A silicon diode chip, 13 mm square, can't be soldered straight to copper: daily heating over 15 years would tire the joint. Please design the piece that goes between them.

The chip is soldered on top and centred. Below is a copper island, 16 mm wide, on a ceramic tile. Along the island, measured from the chip's centre, there is free copper from −8.8 mm, where a terminal strap begins, to 8.2 mm, where the island ends.

The piece carries 110 A and passes 124 W downward; it may cost at most 5 K. Both joints are soft solder, made in one furnace pass. Yearly need: 100,000.

The material has to expand nearly as silicon does and still conduct. Over 13 mm and 100 K, copper outgrows silicon by about 0.018 mm and molybdenum by only 0.003 mm, so it is molybdenum.

At 0.6 mm thick it adds 0.0006 / (138 x 0.000169) = 0.026 K/W under the chip, or 3.2 K at 124 W.

It is 14 mm square, so the whole chip rests on it with 0.5 mm to spare all round. The island still shows 1 mm at each side, and the strap stays 1.8 mm away.

The plate is blanked from strip, with 0.5 mm corner radii, then tumbled. Molybdenum doesn't take soft solder by itself, so it gets 3 µm of nickel.

The part in OpenSCAD (millimetres):

```openscad
// Lower buffer.

$fn = 96;

lower_a = 14;
buffer_t = 0.6;
buffer_r = 0.5;
size = [lower_a, lower_a];
thickness = buffer_t;
corner_r = buffer_r;

module flat() {
    linear_extrude(height = thickness)
        offset(r = corner_r)
            square([size[0] - 2 * corner_r, size[1] - 2 * corner_r], center = true);
}

flat();
```
